Inside a robot's shoulder, two motor leads pass through a hollow stub shaft and then flex in a slack loop as the arm swings 230°. Something must hold them at the stub, so that this movement never reaches their plugs.

Positions are x, y in mm from the stub's axis.
- The stub's bore is 90 mm. A groove in it, 93 mm across and 10 mm wide, lies 2 mm from the mouth.
- The power lead is 6 mm thick and passes at (−37, 4). The encoder lead is 3.5 mm thick and passes at (−35, −8).
- The main harness, 18 mm thick, slants through the same bore at 45°. Its centre moves from (5, 18) to (8, 27) over the groove's width. It must stay free to shift.
- The leads already have their plugs on when the part is fitted by hand.
- Surroundings: a closed housing, with traces of grease.
- Needed: 300 a year.

Rubber can grip the leads without cutting them, and it folds into a groove by hand. NBR withstands the grease. A flat disc, cut from 10 mm sheet, needs no mould.

The disc is 94 mm across, so the 93 mm groove squeezes it by 1 mm. The groove's two shoulders hold it endways.

Each lead gets a hole smaller than itself: 5 mm for the 6 mm lead and 3 mm for the 3.5 mm one. The rubber therefore clamps them without a screw or tie.

The harness gets a 60 mm hole centred at (6, 10). The slanting bundle just reaches its upper edge at the inner face, and is free to shift the other way. At its thinnest, 5.3 mm of rubber remains between this hole and the rim.

A 1 mm slit runs from every hole to the rim. The disc opens over leads that already carry plugs, and the stub closes the slits again.

The part in OpenSCAD (millimetres):

```openscad
// J2 bush. It grips the J2 motor's leads.

$fn = 192;

SLEEVE_SQUEEZE = 1;
BUSH_T = 10;
BUSH_SLIT = 1;
BUSH_SHOULDER = 1.5;

J2_STUB_BORE = 90;
J2_LEADS = [[-37, 4], [-35, -8]];  // the J2 motor's power and encoder leads pass here

// Each hole [centre, diameter, way] is slit to the rim, along +x or -x.
module slit_rubber(d, holes) {
    linear_extrude(BUSH_T)
        difference() {
            circle(d = d);
            for (hole = holes)
                translate(hole[0]) {
                    circle(d = hole[1]);
                    translate([hole[2] > 0 ? 0 : -d, -BUSH_SLIT / 2])
                        square([d, BUSH_SLIT]);
                }
        }
}

// A rubber disc that is squeezed between two shoulders of a bore. The motor leads' holes are
// smaller than the leads, and the harness's is larger than the harness: it grips only the leads,
// on the far side of a joint, so that they flex in their slack loop and not at their plugs.
module bush(bore, holes) {
    slit_rubber(bore + 2 * BUSH_SHOULDER + SLEEVE_SQUEEZE, holes);
}

bush(J2_STUB_BORE, [
    [[6, 10], 60, 1],
    [J2_LEADS[0], 5, -1],
    [J2_LEADS[1], 3, -1]
]);
```
